We need a removable cover for the top of a quadcopter's fuselage, 200 a year, used outdoors in sun and showers. Heights count from the front screw seats, lengths from the craft's centre. M3 screws hold it at x ±39, y ±97; the rear seats are 36 mm higher than the front ones, because the rear arms are. Below its edge the frame is 88 mm wide, and the frame's side plates reach up to 2.5 mm into the cover. Under it stands a battery 66 mm wide from y -46 to 86, 41 mm high, with a lifting loop up to 52 mm, and at y 99 a satellite receiver up to 44 mm. Cooling air must come in at the front. A gutter, made as a part of its own and bonded in behind the air openings, catches the rain that comes in there and drains it through the lowest slots. The screws must stay with the cover when it comes off.

The cover must clear the loop at 52 mm and keep its colour in sunlight, so I mould it in ASA with a 1.6 mm wall. Even at 200 a year I estimate that as cheaper than sintering and painting.

The mould parts at the rim, and the flanks have 0.7° of draft. The rim climbs 36 mm from nose to tail with the seats. The dome rises to about 65 mm under a raised band along the middle. The air intake, some 23 x 6 mm, sits in a recess before the band, with slots on both sides; one slide from the front forms all of these openings.

Each screw sits in a 6.2 mm well with a 3 mm floor, so an ordinary short screw does. Under the floor, an 8.4 mm foot has a pocket for a nylon washer that keeps the screw captive.

The part in build123d (millimetres):

```python
"""Canopy. Dome with a raised band, an air intake at the band's front, and two angular vents.
z counts from the ground, so the front screw seats lie at z = 236; the nose is at -y."""

import math
from build123d import *

ARM_Z, ARM_STEP = 225, 36
PIVOT_Y = 100
M3_CLEAR = 3.4
ROOT_H = 22
CORNER_SCREW = (39, 3)
COVER_X, WALL = 45.8, 1.6
CANOPY = [(-116, 242, 230), (-108, 249, 236), (-96, 256, 241), (-80, 264, 248), (-60, 277, 258), (-38, 288, 269), (-10, 297, 280),
          (20, 301, 286), (48, 301, 287), (72, 297, 284), (94, 290, 280), (108, 283, 276), (116, 278, 272)]
CANOPY_END, CANOPY_CORNER, CROWN_X = 113, (25, 101), 27
CANOPY_RIM = [(-120, 236.5), (-84, 236.5), (-30, 260), (16, 272.5), (120, 272.5)]
BAND_Y, BAND_X, BAND_RISE, BAND_BEVEL = -76, (23.5, 30), 2.4, 3
SCOOP_PLAN = [(43, -100), (43, -59, 3), (40.5, -53, 1.2), (24, BAND_Y), (16, BAND_Y), (13, -71.5)]  # the recess before the band, with an eye at each end
SCOOP_FLOOR = [(50, 251), (31.5, 259), (26, 261.5)]
INTAKE = [(12, 262.8), (11, 268.5)]
SIDE_VENTS = [[(16.8, 262.8), (21, 262.8), (21, 265.6), (16.8, 265.8)],  # beside the intake, then below and above the bar of an eye
              [(29, 261.5), (32, 260.2), (38.5, 257.4), (38.5, 262), (29, 263.2)], [(30, 265), (38.5, 263.8), (38.5, 268.5), (30, 266.8)]]
CANOPY_FLOOR, CANOPY_WELL, CANOPY_DRAFT, CANOPY_LAP = 3, 6.2, 0.7, 275.5
RETAINER, CANOPY_FOOT = (6, 3, 0.4), 8.4
LOW, HIGH = (Align.CENTER, Align.CENTER, Align.MIN), (Align.CENTER, Align.CENTER, Align.MAX)
SIDES = (-1, 1)


def outline(corners):
    """A face through corners (x, y) or (x, y, radius)."""
    points, edges, ends = [Vector(c[0], c[1]) for c in corners], [], []
    for k, corner in enumerate(corners):
        p, radius = points[k], corner[2] if len(corner) > 2 else 0
        a, b = (points[k - 1] - p).normalized(), (points[(k + 1) % len(points)] - p).normalized()
        half = math.acos(a.dot(b)) / 2
        ends.append((p + a * (radius / math.tan(half)), p + b * (radius / math.tan(half))))
        if radius:
            edges.append(Edge.make_three_point_arc(ends[k][0], p + (a + b).normalized() * (radius / math.sin(half) - radius), ends[k][1]))
    edges += [Edge.make_line(ends[k - 1][1], ends[k][0]) for k in range(len(ends)) if (ends[k - 1][1] - ends[k][0]).length > 1e-6]
    face = Face(Wire.combine(edges)[0])
    return face if face.normal_at().Z > 0 else -face


def both_sides(half):
    """The corners on the +x side, then their mirror images."""
    return [*half, *[(-c[0], *c[1:]) for c in reversed(half)]]


def faired(rows, at):
    """The row at a place between the given ones, on curves that pass through them without overshoot."""
    rates = [[(v - u) / (b[0] - a[0]) for u, v in zip(a, b)] for a, b in zip(rows, rows[1:])]
    slopes = [rates[0], *([2 * p * q / (p + q) if p * q > 0 else 0 for p, q in zip(a, b)] for a, b in zip(rates, rates[1:])), rates[-1]]
    k = min(sum(r[0] <= at for r in rows), len(rows) - 1) - 1
    h = rows[k + 1][0] - rows[k][0]
    t = (at - rows[k][0]) / h
    return [(1 + 2 * t) * (1 - t) ** 2 * a + t * (1 - t) ** 2 * h * p + t * t * (3 - 2 * t) * b + t * t * (t - 1) * h * q
            for a, b, p, q in zip(rows[k], rows[k + 1], slopes[k], slopes[k + 1])]


def stations(rows, count, start=None):
    start = rows[0][0] if start is None else start
    return [faired(rows, start + (rows[-1][0] - start) * k / (count - 1)) for k in range(count)]


def across(y):
    """The plane across the craft at y: x to the right, then up; it faces forward."""
    return Plane.XZ.offset(-y)


def prism(plane, corners, amount, mode=Mode.ADD, both=False):
    """Inside BuildPart: extrudes an outline from a plane."""
    extrude(plane * outline(corners), amount, dir=plane.z_dir, both=both, mode=mode)


def bore(plane, spots, d, depth, tip=False):
    """Inside BuildPart: holes that go down from a plane; tip leaves the drill's point."""
    with Locations(*[plane.location * Pos(*spot) for spot in spots]):
        Cylinder(d / 2, depth, align=HIGH, mode=Mode.SUBTRACT)
        if tip:
            with Locations((0, 0, -depth)):
                Cone(0, d / 2, 0.3 * d, align=HIGH, mode=Mode.SUBTRACT)


def top(z):
    return Plane.XY.offset(z)


def canopy_section(y, crown, shoulder, inset):
    """Flat crown, a crease, and a cheek that rolls over into the flank."""
    drop, floor = crown - shoulder, ARM_Z - 15
    crown -= inset
    cheek = [(CROWN_X, crown - 1), (35, crown - 1 - 0.2 * drop), (42 - inset / 4, crown - 0.6 * drop), (COVER_X - inset / 2, crown - drop), (COVER_X + 1.5, crown - 1.6 * drop)]
    at = lambda side, c: Vector(side * c[0], y, c[1])
    edges = [Edge.make_three_point_arc(at(-1, cheek[0]), (0, y, crown), at(1, cheek[0])), Edge.make_line(at(-1, (cheek[-1][0], floor - 10)), at(1, (cheek[-1][0], floor - 10)))]
    for side in SIDES:
        edges += [Edge.make_spline([at(side, c) for c in cheek], parameters=[0, 2, 4, 5.5, 7]), Edge.make_line(at(side, cheek[-1]), at(side, (cheek[-1][0], floor - 10)))]
    return Wire(edges)


def steepness(y):
    """The upright measure of a wall 1 thick, on the crown at y."""
    return math.hypot(1.05, (faired(CANOPY, min(y + 1, CANOPY[-1][0]))[1] - faired(CANOPY, max(y - 1, CANOPY[0][0]))[1]) / 2)


def canopy_dome(wall):
    return Solid.make_loft([canopy_section(*row, wall * steepness(row[0])) for row in stations(CANOPY, 22)])


def canopy_band(wall):
    sections = []
    for y, crown, _ in stations(CANOPY, 18, BAND_Y - 3):
        x, z = faired([(BAND_Y - 3, BAND_X[0]), (50, BAND_X[1]), (CANOPY[-1][0], BAND_X[1] - 1)], y)[1] - wall / 2, crown + BAND_RISE - wall * steepness(y)
        points = [Vector(px, y, pz) for px, pz in both_sides([(x + 2 * BAND_BEVEL, z - 8), (x, z - 0.8)])]
        sections.append(Wire([Edge.make_line(*points[:2]), Edge.make_three_point_arc(points[1], (0, y, z), points[2]), Edge.make_line(*points[2:]), Edge.make_line(points[3], points[0])]))
    return Solid.make_loft(sections)


def canopy_body(wall):
    """Dome and band within the drafted flanks, less the scoop; all moved in by wall."""
    inset = wall - (CANOPY_LAP - ARM_Z) * math.tan(math.radians(CANOPY_DRAFT))
    x, end, corner = COVER_X - inset, CANOPY_END - inset, CANOPY_CORNER[1] - inset / 2
    plan = both_sides([(CANOPY_CORNER[0], -end, 10), (x, -corner, 10), (x, corner, 10), (CANOPY_CORNER[0], end, 10)])
    dome, band, recess = canopy_dome(wall), canopy_band(wall), outline(both_sides(SCOOP_PLAN))
    with BuildPart() as scoop:
        with BuildSketch(top(SCOOP_FLOOR[0][1] - 4)):
            add(recess)
            if wall:
                offset(amount=wall + 0.2, kind=Kind.INTERSECTION)
        extrude(amount=50, taper=-1)
        prism(Plane.XZ, both_sides([*[(x, z - 1.1 * wall) for x, z in reversed(SCOOP_FLOOR)], (SCOOP_FLOOR[0][0], 310)]), 120, mode=Mode.INTERSECT)
    with BuildPart() as part:
        add(dome)
        add(band)
        extrude(top(ARM_Z) * outline(plan), 100, dir=(0, 0, 1), taper=CANOPY_DRAFT, mode=Mode.INTERSECT)
        add(scoop.part, mode=Mode.SUBTRACT)
    return part.part


CANOPY_SCREWS = [(x, end * (PIVOT_Y - CORNER_SCREW[1]), ARM_Z + ARM_STEP * (end > 0) + ROOT_H / 2) for end in SIDES for x in (-CORNER_SCREW[0], CORNER_SCREW[0])]


def above_rim(reach):
    """All that lies above the canopy's lower edge, to so far outside it."""
    (_, front), (_, rear), end = CANOPY_RIM[0], CANOPY_RIM[-1], CANOPY_END + reach
    with BuildPart() as part:
        prism(Plane.YZ, [(-end, front), *CANOPY_RIM[1:-1], (end, rear), (end, 330), (-end, 330)], COVER_X + reach, both=True)
    return part.part


def canopy_outside():
    """The canopy filled solid, with the wells of its screws, and feet that hold their retaining washers."""
    body, above = canopy_body(0), above_rim(10)
    with BuildPart() as part:
        add(body)
        add(above, mode=Mode.INTERSECT)
        with Locations(*CANOPY_SCREWS):
            Cylinder(CANOPY_FOOT / 2, 1, align=LOW)
            Cylinder(RETAINER[0] / 2 + 0.2, RETAINER[2] + 0.1, align=LOW, mode=Mode.SUBTRACT)
        for x, y, z in CANOPY_SCREWS:
            bore(top(z + CANOPY_FLOOR), [(x, y)], M3_CLEAR, CANOPY_FLOOR)
            with Locations((x, y, z + CANOPY_FLOOR)):
                Cone(CANOPY_WELL / 2, CANOPY_WELL / 2 + 0.5, 30, align=LOW, mode=Mode.SUBTRACT)
    return part.part


def canopy_room():
    """The hollow, round the four bosses that lean on the corners."""
    body = canopy_body(WALL)
    with BuildPart() as part:
        add(body)
        for x, y, z in CANOPY_SCREWS:
            with BuildSketch(top(z - 2)):
                with Locations(Pos(x, y) * Rot(0, 0, math.degrees(math.atan2(y / 4, x))) * Pos(5, 0)):
                    SlotCenterToCenter(10, CANOPY_WELL + 2.8)
            extrude(amount=30, taper=-1, mode=Mode.SUBTRACT)
    return part.part


def canopy_vents(front=BAND_Y - 2):
    """The intakes under the band and two slots in each eye, from behind their walls forward to y = front."""
    rear, slots = SCOOP_PLAN[2][1] + 2, [[(side * x, z) for x, z in corners] for side in SIDES for corners in SIDE_VENTS]
    with BuildPart() as part:
        for corners in [both_sides(INTAKE), *slots]:
            prism(across(rear), corners, rear - front)
    return part.part


outside, room, vents = canopy_outside(), canopy_room(), canopy_vents()
with BuildPart() as part:
    add(outside)
    add(room, mode=Mode.SUBTRACT)
    add(vents, mode=Mode.SUBTRACT)

result = part.part
```
